Please design the pin that holds a skateboard truck together and sets how firm its steering is. Heights are from the face under its head, which bears on the floor of a recess, 16 mm across and 8 mm deep, in an aluminium plate.

- 0 to 18.6 mm: a 9.6 mm bore in the plate.
- 18.6 to 48.2 mm: washers with 9.8 mm holes and rubber bushings with 9.7 mm bores, either side of a steering ring centred at 35.4 mm.
- 48.2 to 55.4 mm: a 3/8-24 UNF lock nut, which riders turn to adjust the squeeze. Nobody can reach the head to hold it.

Above 60 mm the tip would scrape on kerbs. The worst load is 1.3 kN sideways at the ring's centre. It gets wet. We need 40,000 a year.

The head can't be held, so the shank has to lock itself in the plate. Splines over the first 15 mm roll up to 9.9 mm across their crests and cut into the 9.6 mm bore. Above them the shank is 9.53 mm and passes freely through washers and bushings.

The side load bends the pin where its splines end: 1,320 N × 20.4 mm / 85 mm³ = 317 MPa. Hardened bolt steel 23MnB4 bears that easily, and it suits cold heading with rolled splines and thread, the cheap route at 40,000 a year. Zinc plating keeps off rust.

The head is 14 mm across and 5 mm high. It takes about 11 mm of wire, little more than one diameter, so it upsets without buckling. The pin is 57.2 mm long, which puts the tip 1.8 mm past the nut and short of the kerb limit. The thread is 16 mm long and starts 7 mm below the nut, which leaves travel for tightening.

The part in FreeCAD (millimetres):

```python
"""Kingpin."""

import FreeCAD as App
import Part
from FreeCAD import Vector

TIP_CHAMFER = 0.5
KINGPIN_D = 9.53
KINGPIN_L = 57.2
HEAD_D, HEAD_H, HEAD_R = 14, 5, 0.4
SPLINE_D, SPLINE_L = 9.7, 15  # drawn plain; the crests roll up to 9.9 across and cut into the baseplate

head = Part.makeCylinder(HEAD_D / 2, HEAD_H, Vector(0, 0, -HEAD_H))
head = head.makeFillet(HEAD_R, [e for e in head.Edges if isinstance(e.Curve, Part.Circle)])

spline = Part.makeCylinder(SPLINE_D / 2, SPLINE_L)
step = Part.makeCone(SPLINE_D / 2, KINGPIN_D / 2, 1, Vector(0, 0, SPLINE_L))
shank = Part.makeCylinder(KINGPIN_D / 2, KINGPIN_L - TIP_CHAMFER - SPLINE_L - 1, Vector(0, 0, SPLINE_L + 1))
tip = Part.makeCone(KINGPIN_D / 2, KINGPIN_D / 2 - TIP_CHAMFER, TIP_CHAMFER, Vector(0, 0, KINGPIN_L - TIP_CHAMFER))

pin = head.multiFuse([spline, step, shank, tip]).removeSplitter()

result = pin
Part.show(result)
```
